The wrist head of a small robot has a side pocket in which a motor's thin leads turn a corner, and this part covers it. The head swings 120° either way between two fixed cheeks, 30 mm to each side of its centre plane. Taking x forward from the swing axis and z across from that plane, the flat face to be covered lies 29.5 mm from the axis and runs from x −27 to 32 and z −23.5 to 28.5. The pocket spans x −18 to 20 and z −6 to 18, and a 9 mm slot leads from it to the rear edge. M2.5 threads are at x −22 and 15, z −19.5 and 24. Padded stop pins come within 45.7 mm of the swing axis. It takes no load; 200 are needed yearly.

With no load to carry, thickness is settled by the stop pins. A 1.5 mm sheet on the 29.5 mm face puts the lid's front corner √(32² + 31²) = 44.6 mm from the swing axis, about 1 mm inside the pins' pads.

The lid is a 59 × 57 mm rectangle. Lengthwise it ends flush with the block. Across, it reaches 28.5 mm each way, so it overhangs the block by 5 mm on one side and keeps 1.5 mm to both cheeks. Its corners are rounded to 1.5 mm.

Four 2.9 mm holes match the threads. The slot stays open at the rear edge, where the leads come out under the lid.

Laser-cut 5052 needs no tooling. Tumbling takes the burr off edges that lie next to leads.

CAD program (CadQuery, mm):

```python
"""Head lid, drawn flat: its y is the head's z, and its underside at z = 0 lies on the face 29.5 mm from the swing axis."""

import cadquery as cq

CLEAR = {2: 2.4, 2.5: 2.9, 3: 3.4, 4: 4.5, 5: 5.5, 6: 6.6, 8: 9, 10: 11}
HEAD_BACK = -27
HEAD_FRONT = 32
HEAD_NEAR = 28.5
LID_T, LID_SCREWS = 1.5, [(x, z) for x in (-22, 15) for z in (-19.5, 24)]

lid = (
    cq.Workplane("XY")
    .box(HEAD_FRONT - HEAD_BACK, 2 * HEAD_NEAR, LID_T, centered=False)
    .translate((HEAD_BACK, -HEAD_NEAR, 0))
    .edges("|Z")
    .fillet(1.5)
    .cut(cq.Workplane("XY").pushPoints(LID_SCREWS).circle(CLEAR[2.5] / 2).extrude(LID_T))
)

result = lid
```
